A quarter-turn door latch needs its end stops at the rear of its barrel, where a spindle comes out with a 7.9 mm square, its corners rounded to 1.5. About the spindle's axis, the barrel is 19 across, and its end face has two lugs, 1.3 high, between radii 7.0 and 8.7; each covers 30 degrees, centred on 90 and 270 degrees in the shut position. The latch opens anticlockwise, seen from the front, and must stop after 90 degrees both ways, even when the handle is forced with 3 N m. A cam is clamped on the square directly behind this part and must not rub on the lugs. Doors are used in damp rooms; 16,000 latches are made a year.

A flat disc on the square can do this without adding length. It is 19 mm across, like the barrel, and has two opposite cut-outs that take the lugs. Each cut-out covers 120 degrees: 90 of travel plus the lug's 30. In the shut position it runs from 15 degrees past the lug's centre to 105 before it, so the latch can only open anticlockwise.

Two lugs share the torque: 3,000/(2 x 7.85) = 191 N each. On 1.7 x 1.3 mm of contact that is 86 MPa, which DC01 bears.

The disc is 1.5 mm thick, 0.2 more than the lugs' height, so the cam clamps on the disc and clears the lugs. The cut-outs go in to radius 6.6, which leaves about 1.5 mm of steel outside the square's corners.

It is stamped from strip: the 8 mm square is pierced first, then the outline is blanked. Tumbling and zinc plating follow.

The part in CadQuery (millimetres):

```python
"""Stop washer."""

import math

import cadquery as cq

BARREL_D = 19
SQUARE = 8
SQUARE_R = 1.5
TURN, STOP_ARC, STOP_R, STOP_T = 90, 30, 6.6, 1.5  # quarter-turn stop on two opposite lugs


def polar(radius, angle):
    return radius * math.cos(math.radians(angle)), radius * math.sin(math.radians(angle))


def sector(inner, outer, start, arc):
    middle, end = start + arc / 2, start + arc
    return (
        cq.Workplane("XY")
        .moveTo(*polar(inner, start))
        .lineTo(*polar(outer, start))
        .threePointArc(polar(outer, middle), polar(outer, end))
        .lineTo(*polar(inner, end))
        .threePointArc(polar(inner, middle), polar(inner, start))
        .close()
        .extrude(-STOP_T)
    )


washer = cq.Workplane("XY").circle(BARREL_D / 2).extrude(-STOP_T)
for angle in (90, 270):
    washer = washer.cut(sector(STOP_R, BARREL_D, angle - STOP_ARC / 2 - TURN, TURN + STOP_ARC))
washer = washer.edges("|Z").fillet(STOP_T / 3)

square = cq.Workplane("XY").rect(SQUARE, SQUARE).extrude(-STOP_T).edges("|Z").fillet(SQUARE_R)
washer = washer.cut(square)

result = washer
```
